Outer link of a robot arm. (x, y) run from the elbow axis toward the tool shaft; z from its underside. Drives stand at z 16.

- Elbow housing, below: pilot Ø70 × 7, then Ø66 upward; eight M3 on Ø79 from 22.5°; Ø4 dowel (39.5, 0)
- Shaft boss (125, 0): Ø50; flange Ø69 × 4, flush on top; M3 on Ø62 at 0/90/180/270°
- Bridge: M5 from below (107.5, ±39.5); Ø4 dowels (117.5, ±39.5)
- Motor posts: M4 from above (32, ±27), (86.5, ±40); from below (75.5, ±40.5)
- Pulley Ø32, down to z 15.6, sliding x 57–61.5, y −21.5
- Stop post, below: M12 × 1 × 12 (71, 0)
- Lid columns: M4, radius 37.5, 60/180/300°
- Earth: M4 (0, −38.3)
- Covers, 2.5 thick, from z 5.5: R46 barrel, R6 waists, R10 corners at x 42, flanks ±48, nose R48 about x 119; M3 at z 11: flanks x 47.5, 100.5; barrel 100°, 135°
- 450 N peak along the shaft
- 200 yearly

Nearly every feature is a bore or thread from above or below, so this is a plate of 6061-T6, milled in two set-ups. Only the six cover threads enter from the side, and they are tapped in a jig. The plate is left bare, so that the earth screw makes contact.

The full 16 mm is useful. The boss's flange recess and the drilled threads under it already take 12.7, and the stop post's thread keeps 14 mm under its spot face. Strength is no problem: ahead of the elbow flange, at x 43, the moment is 450 × 0.082 = 37 N m. On 90 × 14 mm that is about 13 MPa.

The lower 5.5 mm follows the covers' outline. Above it the plate steps in by 2.8 mm, so the covers slip over with 0.3 play and stand on the rim.

A pocket Ø38, 2 deep, lets the pulley slide with its motor. The recess for the boss flange is Ø69.5, and the elbow passage Ø67 clears the drive by 0.5 all round.

CAD program (CadQuery, mm):

```python
"""Outer arm."""

import math
import cadquery as cq

OUTER_LENGTH = 125
PITCH = {3: 0.5, 4: 0.7, 5: 0.8, 6: 1, 8: 1.25}
CLEARANCE = {3: 3.4, 4: 4.5, 5: 5.5, 6: 6.6, 8: 9}
COUNTERBORE = {3: 6, 4: 8, 5: 10, 6: 11}
RUN_OUT = 3  # pitches of drilled hole under a blind thread
LEAD_IN = 0.5
DOWEL_D = 4
DOWEL_DEPTH = 5.5
DOWEL_DRILL = 3.8
DOWEL_CHIP_ROOM = 0.6
ARM_EDGE = 1
POST_STUD_D = 12  # each post is solid, and screws into its arm
SHORT_POST_AT = 71
POST_SPOT_D = 16  # a spot face over the short post's thread, open to the roll pulley's pocket
ELBOW_PILOT_H = 7
FLANGE_SCREWS = 8
ELBOW_FLANGE_PCD, ELBOW_BODY, ELBOW_ADAPTER, ELBOW_DOWEL_ANGLE = 79, 70, 66, 0  # strain wave size 17
PLATE_Z = 230
SEAM_Z = 235.5
PLATE_TOP = 246
PLATE_T = PLATE_TOP - PLATE_Z
PLATE_M3, PLATE_M4, PLATE_STUD, COVER_THREAD = 7.2, 9.5, 7.2, 6.2  # depths of thread
BARREL_R, WAIST_R, FLANK_X, FLANK_R, NOSE_X = 46, 6, 42, 10, 119
NOSE_R = 48  # half the width
COVER_WALL = 2.5
COVER_PLAY = 0.3
COVER_SCREWS, COVER_SCREW_Z = (47.5, 100.5), 241
FRONT_SEAM_SCREW, ELBOW_SEAM_SCREW = 100, 135  # angles of each cover's screw beside the far seam
LID_COLUMN_R = 37.5
LID_COLUMN_ANGLES = (60, 180, 300)
ARM_EARTH = (0, -38.3)
BOSS_D = 50
BOSS_RECESS = 69.5
BOSS_FLANGE_T = 4
BOSS_PCD = 62
BOSS_SCREWS = 4
ROLL_POCKET_D, ROLL_POCKET_DEPTH = 38, 2  # in the arm, under the roll pulley
MOTOR_Y = 21.5
MOTOR_PLATE_X = 58.5
MOTOR_SLACK, MOTOR_TAKE_UP = 3, 1.5  # the plate slides so far forward and back
PLATE_SCREWS = [(32, 27), (86.5, 40)]
POST_SCREW = (75.5, 40.5)  # holds the post from under the arm, where its head shows
BRIDGE_W = 88
LEG_T = 9
LEG_Y = (BRIDGE_W - LEG_T) / 2
LEG_SCREW_X = 107.5
LEG_DOWEL_X = 117.5
LEG_SCREW_SINK = 5.5


def polar(radius, angle):
    return radius * math.cos(math.radians(angle)), radius * math.sin(math.radians(angle))


def circle_of(pcd, count, start=0):
    return [polar(pcd / 2, start + 360 * k / count) for k in range(count)]


def at(points, z, under=False):
    """Places on a face at height z, for holes and screws that enter from above or from underneath."""
    side = -1 if under else 1
    face = cq.Plane(origin=(0, 0, z), xDir=(1, 0, 0), normal=(0, 0, side))
    return cq.Workplane(face).pushPoints([(x, side * y) for x, y in points])


def blind(places, d, depth):
    return places.circle(d / 2).extrude(-depth)


def tapped(places, size, depth):
    return blind(places, size, depth).union(blind(places, size - PITCH[size], depth + RUN_OUT * PITCH[size]))


def dowel_hole(places):
    return blind(places, DOWEL_D, DOWEL_DEPTH).union(blind(places, DOWEL_DRILL, DOWEL_DEPTH + DOWEL_CHIP_ROOM))


def counterbored(places, head, sink, d, through):
    return blind(places, head, sink).union(blind(places, d, through))


ELBOW_DOWEL = polar(ELBOW_FLANGE_PCD / 2, ELBOW_DOWEL_ANGLE)


def outer_plan(inset=0.0):
    """A barrel over the elbow, a waist, two flanks and a round nose."""
    flank = cq.Vector(FLANK_X, NOSE_R - FLANK_R)
    a, b = BARREL_R + WAIST_R, FLANK_R + WAIST_R
    waist = cq.Vector(*polar(a, math.degrees(math.atan2(flank.y, flank.x) + math.acos((a * a + flank.Length ** 2 - b * b) / (2 * a * flank.Length)))))
    leaves, joins = waist.normalized() * (BARREL_R - inset), flank + (waist - flank).normalized() * (FLANK_R - inset)
    half = NOSE_R - inset
    return (
        cq.Workplane("XY")
        .moveTo(NOSE_X, -half)
        .threePointArc((NOSE_X + half, 0), (NOSE_X, half))
        .lineTo(FLANK_X, half)
        .tangentArcPoint((joins.x, joins.y), relative=False)
        .tangentArcPoint((leaves.x, leaves.y), relative=False)
        .threePointArc((inset - BARREL_R, 0), (leaves.x, -leaves.y))
        .tangentArcPoint((joins.x, -joins.y), relative=False)
        .tangentArcPoint((FLANK_X, -half), relative=False)
        .close()
    )


def both_sides(*points):
    return [(x, side * y) for side in (1, -1) for x, y in points]


def radial(radius, z, angles):
    return [cq.Plane(origin=(*polar(radius, angle), z), xDir=(0, 0, 1), normal=(*polar(1, angle), 0)) for angle in angles]


def front_cover_screws(z, inset=0.0):
    sides = [cq.Plane(origin=(x, side * (NOSE_R - inset), z), xDir=(1, 0, 0), normal=(0, side, 0)) for side in (-1, 1) for x in COVER_SCREWS]
    return sides + radial(BARREL_R - inset, z, [FRONT_SEAM_SCREW])


def elbow_cover_screws(z, inset=0.0):
    return radial(BARREL_R - inset, z, [ELBOW_SEAM_SCREW])


LID_COLUMNS = [polar(LID_COLUMN_R, angle) for angle in LID_COLUMN_ANGLES]
BOSS_HOLES = [(OUTER_LENGTH + x, y) for x, y in circle_of(BOSS_PCD, BOSS_SCREWS)]
ROLL_POCKET = (MOTOR_PLATE_X + (MOTOR_SLACK - MOTOR_TAKE_UP) / 2, -MOTOR_Y)
PLATE_INSET, ELBOW_PASSAGE = COVER_WALL + COVER_PLAY, ELBOW_ADAPTER + 1

plate = outer_plan().extrude(SEAM_Z - PLATE_Z).faces("<Z").edges().chamfer(ARM_EDGE)
plate = plate.union(outer_plan(PLATE_INSET).extrude(PLATE_T))  # the covers slip over this step

# elbow pilot bore with its lead-in, and the passage above it
elbow_bore = (
    cq.Workplane("XZ")
    .polyline([
        (0, 0),
        (ELBOW_BODY / 2 + LEAD_IN, 0),
        (ELBOW_BODY / 2, LEAD_IN),
        (ELBOW_BODY / 2, ELBOW_PILOT_H + LEAD_IN),
        (ELBOW_PASSAGE / 2, ELBOW_PILOT_H + LEAD_IN),
        (ELBOW_PASSAGE / 2, PLATE_T),
        (0, PLATE_T),
    ])
    .close()
    .revolve(360, (0, 0), (0, 1))
)

plate = (
    plate.cut(elbow_bore)
    .cut(counterbored(at([(OUTER_LENGTH, 0)], PLATE_T), BOSS_RECESS, BOSS_FLANGE_T, BOSS_D, PLATE_T))
    .cut(tapped(at(BOSS_HOLES, PLATE_T - BOSS_FLANGE_T), 3, PLATE_M3))
    .cut(tapped(at(circle_of(ELBOW_FLANGE_PCD, FLANGE_SCREWS, 180 / FLANGE_SCREWS), 0, under=True), 3, PLATE_M3))
    .cut(tapped(at(LID_COLUMNS, PLATE_T), 4, PLATE_STUD))
    .cut(tapped(at([*both_sides(*PLATE_SCREWS), ARM_EARTH], PLATE_T), 4, PLATE_M4))
    .cut(blind(at(both_sides(POST_SCREW), PLATE_T), CLEARANCE[4], PLATE_T))
    .cut(blind(at([ROLL_POCKET], PLATE_T), ROLL_POCKET_D, ROLL_POCKET_DEPTH))
    .cut(dowel_hole(at(both_sides((LEG_DOWEL_X, LEG_Y)), PLATE_T)))
    .cut(dowel_hole(at([ELBOW_DOWEL], 0, under=True)))
    .cut(counterbored(at(both_sides((LEG_SCREW_X, LEG_Y)), 0, under=True), COUNTERBORE[5], LEG_SCREW_SINK, CLEARANCE[5], PLATE_T))
    .cut(counterbored(at([(SHORT_POST_AT, 0)], PLATE_T), POST_SPOT_D, ROLL_POCKET_DEPTH, POST_STUD_D, PLATE_T))
)

for place in front_cover_screws(COVER_SCREW_Z - PLATE_Z, PLATE_INSET) + elbow_cover_screws(COVER_SCREW_Z - PLATE_Z, PLATE_INSET):
    plate = plate.cut(tapped(cq.Workplane(place), 3, COVER_THREAD))

result = plate
```
